Needed: 36,000 a year of the lower half of a drone's motor pod, which houses the speed controller, a 48 x 34 x 11 mm block that sheds about 18 W in air of up to 50 °C. From the crossing of rotor and tube axes, x outward, the upper half faces it across a 1.2 mm gasket gap at z = 0; its outline is a 72 mm circle with a nose to x = 45 and a neck to x = -54, each 42 mm wide at its end. M3 screws come down at x = -90.5 and -79.5, y = ±20.5, to clamp the 30 mm arm tube, which ends at x = -52.5; the upper half has M3 threads at x = 20, y = ±23.5. A lamp lens, 29 x 12.6 mm with a 33 mm flange, looks out of the nose at z = -7, with a 31 x 12 x 1.6 mm board behind it. On some arms a spray nozzle hangs below on two M3 screws at y = ±17.5. The arm flies level and travels nose down, and any water must run out both ways.

Heat decides the material: the controller is bonded to the floor, and die-cast A380 carries its 18 W straight to the outside. Five fins, 56 mm long and 4 mm high, stand below it in the rotor's wash. The floor's inner face is 19.5 mm down, which leaves room above the controller for the motor leads.

Two bosses end level with the fin tips and are tapped M3 for the nozzle, so that one casting serves every arm. The ears beside the tube saddle are tapped for the clamp screws, while the nose screws pass through from below.

The lens opening is a notch, open at the joint face. The mould forms it without a side core, the lens slides in from above, and the gasket closes it. Two posts behind it stop the lamp's board.

Two 3 mm drains sit at the lowest places, one in the drum's floor for flight and one at the nose for the folded arm. Cooling on a hot day is still to be measured.

The model, in FreeCAD:

```python
"""Pod cover. The pod's lower half: heat sink of the speed controller, and the other jaw of the tube clamp."""

import FreeCAD as App
import Part
from FreeCAD import Vector
from math import atan2, degrees, radians, tan


def tand(angle):
    return tan(radians(angle))


SIDES = (1, -1)
CAST_DRAFT = 2.5
SHUT_OFF = 3.5
CLEAR_M3 = 3.4
TUBE = 30
SLEEVE = 36
POD_R = 36
POD_DEEP = 22
POD_WALL = 2.5
POD_GAP = 0.6
POD_NECK = [(-54, -21), (-14, -25), (-14, 25), (-54, 21)]
POD_NOSE_X = 45
POD_NOSE = [(14, -27), (POD_NOSE_X, -21), (POD_NOSE_X, 21), (14, 27)]
POD_NECK_H = 19
POD_TAIL = -97
POD_EAR = (-85, 21, 50, 6)  # middle, length, width, height
POD_CLAMP_SCREWS = [(x, side * 20.5) for x in (-90.5, -79.5) for side in SIDES]
POD_NOSE_SCREWS = [(20, side * 23.5) for side in SIDES]
FIN_H, FIN_T, FIN_PITCH = 4, 2, 5
LENS_W = 29
LENS_H = 12.6
LENS_WALL = 1.5
LENS_Z = -7
LAMP_BOARD = (31, 12, 1.6)
DRAIN_D, DRAINS = 3, [(-12, 27), (39.5, 0)]  # the lowest places of a pod in flight and folded
NOZZLE_SCREW_Y = 17.5


def corner_centres(points, radius):
    """Centres of the corner arcs of a convex, counterclockwise outline."""
    corners = [Vector(x, y, 0) for x, y in points]
    centres = []
    for i, corner in enumerate(corners):
        before = corner - corners[i - 1]
        after = corners[(i + 1) % len(corners)] - corner
        n1 = Vector(-before.y, before.x, 0).normalize()
        n2 = Vector(-after.y, after.x, 0).normalize()
        centres.append(corner + (n1 + n2) * (radius / (1 + n1.dot(n2))))
    return centres


def rounded_wire(centres, radius, z):
    """Arcs about the centres, joined by their tangent lines."""
    centres = [Vector(c.x, c.y, z) for c in centres]
    edges = []
    for i, centre in enumerate(centres):
        following = centres[(i + 1) % len(centres)]
        before = centre - centres[i - 1]
        after = following - centre
        start = degrees(atan2(-before.x, before.y))
        end = degrees(atan2(-after.x, after.y))
        edges.append(Part.makeCircle(radius, centre, Vector(0, 0, 1), start, end))
        out = Vector(after.y, -after.x, 0).normalize() * radius
        edges.append(Part.makeLine(centre + out, following + out))
    return Part.Wire(edges)


def tapered(centres, radius, low, high, taper):
    """A rounded outline drawn from low to high, narrowing by the taper."""
    end_radius = radius - abs(high - low) * tand(taper)
    return Part.makeLoft([rounded_wire(centres, radius, low), rounded_wire(centres, end_radius, high)], True, True)


def fillet_top(shape, height, radius):
    return shape.makeFillet(radius, [e for e in shape.Edges if e.CenterOfMass.z > height - 0.01])


def rod(d, low, high):
    """A round bar along the tube's axis."""
    bar = Part.makeCylinder(d / 2, high - low)
    bar.Placement = App.Placement(Vector(low, 0, 0), App.Rotation(Vector(0, 1, 0), 90))
    return bar


def drill(piece, holes):
    """Cuts jig-drilled holes into the piece that is being built."""
    for at, along, d, depth, pitch, thread in holes:
        core = round(d - pitch, 1) / 2 if pitch else d / 2
        mouth = [(d / 2, 0), (d / 2, thread), (core, thread)] if pitch else [(core, 0)]
        profile = [(0, 0), *mouth, (core, depth), (0, depth + 0.6 * core), (0, 0)]
        outline = Part.makePolygon([Vector(r, 0, h) for r, h in profile])
        tool = Part.Face(outline).revolve(Vector(0, 0, 0), Vector(0, 0, 1), 360)
        place = App.Placement(Vector(*at), App.Rotation(Vector(0, 0, 1), Vector(*along)))
        piece = piece.cut(tool.transformed(place.toMatrix()))
    return piece


def pod_block(inset, drum, nose):
    """Half a pod, from the joint face upward: the drum under the motor, the neck toward the tube and the nose."""
    radius = POD_R - inset
    height = drum - inset
    block = fillet_top(Part.makeCone(radius, radius - height * tand(CAST_DRAFT), height), height, 1.2)
    lobes = []
    for plan, top in ((POD_NECK, POD_NECK_H), (POD_NOSE, nose)):
        lobe = tapered(corner_centres(plan, 4.5), 4.5 - inset, 0, top - inset, CAST_DRAFT)
        lobes.append(fillet_top(lobe, top - inset, 3.4 - inset))
    return block.fuse(lobes).removeSplitter()


def pod_shell(drum, nose):
    ear_x, ear_l, ear_w, ear_h = POD_EAR
    room = pod_block(POD_WALL, drum, nose)
    for x, y in POD_NOSE_SCREWS:
        room = room.cut(Part.makeCone(3.2, 3.2 + drum * tand(CAST_DRAFT), drum, Vector(x, y, 0)))

    sleeve = rod(SLEEVE, POD_TAIL, POD_NECK[0][0] + 4)
    tail_waste = Part.makeBox(10, 60, 60, Vector(-10, -30, -30))
    tail_waste.Placement = App.Placement(Vector(POD_TAIL + 0.1, 0, 0), App.Rotation(Vector(0, 1, 0), CAST_DRAFT))
    sleeve = sleeve.cut(tail_waste)

    x0, x1 = ear_x - ear_l / 2, ear_x + ear_l / 2
    y0, y1 = -ear_w / 2, ear_w / 2
    ear_plan = [(x0, y0), (x1, y0), (x1, y1), (x0, y1)]
    ear = tapered(corner_centres(ear_plan, 4.5), 4.5, 0, ear_h, CAST_DRAFT)

    shell = sleeve.fuse([ear, pod_block(0, drum, nose)]).removeSplitter()
    shell = shell.cut(Part.makeBox(200, 100, 30 + POD_GAP, Vector(-120, -50, -30)))
    shell = shell.cut(room)
    shell = shell.cut(rod(TUBE, POD_TAIL - 1, POD_NECK[0][0] + 5))  # clamps the 30 mm tube
    return shell.removeSplitter()


# at, along, d, depth, pitch, thread
POD_BASE_HOLES = [*(((x, y, -POD_GAP), (0, 0, -1), CLEAR_M3, POD_DEEP, 0, 0) for x, y in POD_NOSE_SCREWS),
                  *(((x, y, -POD_GAP), (0, 0, -1), 3, 9, 0.5, 7) for x, y in POD_CLAMP_SCREWS),
                  *(((0, side * NOZZLE_SCREW_Y, -POD_DEEP - FIN_H), (0, 0, 1), 3, 10, 0.5, 8) for side in SIDES),
                  *(((x, y, -POD_DEEP), (0, 0, 1), DRAIN_D, 7, 0, 0) for x, y in DRAINS)]
LENS_SEAT_X = POD_NOSE_X - POD_WALL + LENS_Z * tand(CAST_DRAFT)


def lens_notch():
    half, low = LENS_W / 2 + 0.1, LENS_Z - LENS_H / 2 - 0.2
    top = half - low * tand(SHUT_OFF)
    outline = [(-half, low), (half, low), (top, 0), (-top, 0), (-half, low)]
    face = Part.Face(Part.makePolygon([Vector(POD_NOSE_X - 4, y, z) for y, z in outline]))
    return face.extrude(Vector(POD_NOSE_X + 4, 0, 0))


drilled = True

cover = pod_shell(POD_DEEP, POD_NECK_H).mirror(Vector(0, 0, 0), Vector(0, 0, 1))

fins = []
for i in range(-2, 3):
    reach = (56 - FIN_T) / 2
    centres = [Vector(-reach, i * FIN_PITCH, 0), Vector(reach, i * FIN_PITCH, 0)]
    fins.append(tapered(centres, FIN_T / 2, -POD_DEEP, -POD_DEEP - FIN_H, 2 * CAST_DRAFT))
for side in SIDES:
    fins.append(Part.makeCone(4, 4 - FIN_H * tand(2 * CAST_DRAFT), FIN_H,
                              Vector(0, side * NOZZLE_SCREW_Y, -POD_DEEP), Vector(0, 0, -1)))
cover = cover.fuse(fins).removeSplitter()

cover = cover.cut(lens_notch())

# two stops behind the lamp board
stop_x = LENS_SEAT_X - LENS_WALL - LAMP_BOARD[2] - 1.7
stops = [Part.makeCone(1.5, 1.5 - 8 * tand(CAST_DRAFT), 8, Vector(stop_x, side * 14, POD_WALL - POD_NECK_H - 0.5))
         for side in SIDES]
cover = cover.fuse(stops).removeSplitter()

cover = drill(cover, POD_BASE_HOLES if drilled else [])

result = cover.removeSplitter()
Part.show(result)
```
